- An electrician connects one load wire to each pole of a 35 A circuit breaker. This part lets a screw press that wire against the breaker's copper load strap.
- Wire: copper or aluminium, 14 to 8 AWG. A stranded 8 AWG wire is about 3.7 mm across.
- Strap: 6.3 mm wide and 1.6 mm thick, tinned, lying parallel to the wire. Its front face is the datum.
- Screw: 1/4-28 UNF, square to the strap, coming from the front and tightened to 2.8 N m. That clamps with about 2.2 kN.
- Pocket in the phenolic case: from 11.1 mm in front of the datum to 5.9 mm behind it, 10.3 mm along the wire and 10.4 mm across. Its walls must stop this part turning with the screw.
- Indoor air, warm from the current.
- 450,000 are needed a year.

A closed frame round strap and wire takes the screw's whole force, so none of it reaches the phenolic. The frame has one section all along the wire. It is therefore extruded in 6061-T6 and sawn into 10 mm lengths, then drilled, tapped and tinned. Tin keeps aluminium oxide off the surfaces that touch copper.

- **Opening:** 6.6 × 6.1 mm. The strap fits with 0.3 mm of side play and leaves 4.5 mm of height for a 3.7 mm wire.
- **Threaded wall:** 6.5 mm thick, which gives the steel screw about one diameter of aluminium thread.
- **Wall behind the strap:** 4.2 mm. As a beam across the opening it sees 2,200 × 8.35 / 4 / (10 × 4.2² / 6) = 156 MPa. At 3 mm the same sum gives 306 MPa, more than the alloy's yield strength.
- **Side walls:** 1.75 mm each, pulled at 2,200 / (2 × 1.75 × 10) = 63 MPa.
- **Outside:** 10.1 mm across and 10 mm along the wire, nearly square, so the pocket stops it turning.

The model, in CadQuery:

```python
"""Lug. X runs backward along the screw, Y along the wire. The datum, the strap's front face, is at X = 18."""

import cadquery as cq

LUG_FROM, LUG_TO, LUG_L, LUG_W = 7, 23.8, 10, 10.1
WIRE_FROM, WIRE_TO, WIRE_W = 13.5, 19.6, 6.6
SCREW_D = 6.35


def outline(x0, x1, width, r):
    """A block along the lug with round corners."""
    return (
        cq.Workplane("XY", origin=(x0, 0, 0))
        .box(x1 - x0, LUG_L, width, centered=(False, True, True))
        .edges("|Y")
        .fillet(r)
    )


rim = outline(LUG_FROM, LUG_TO, LUG_W, 0.8)
window = outline(WIRE_FROM, WIRE_TO, WIRE_W, 0.25)
screw = (
    cq.Workplane("YZ", origin=(LUG_FROM, 0, 0))
    .circle(SCREW_D / 2)
    .extrude(WIRE_FROM - LUG_FROM)
)

result = rim.cut(window).cut(screw)
```
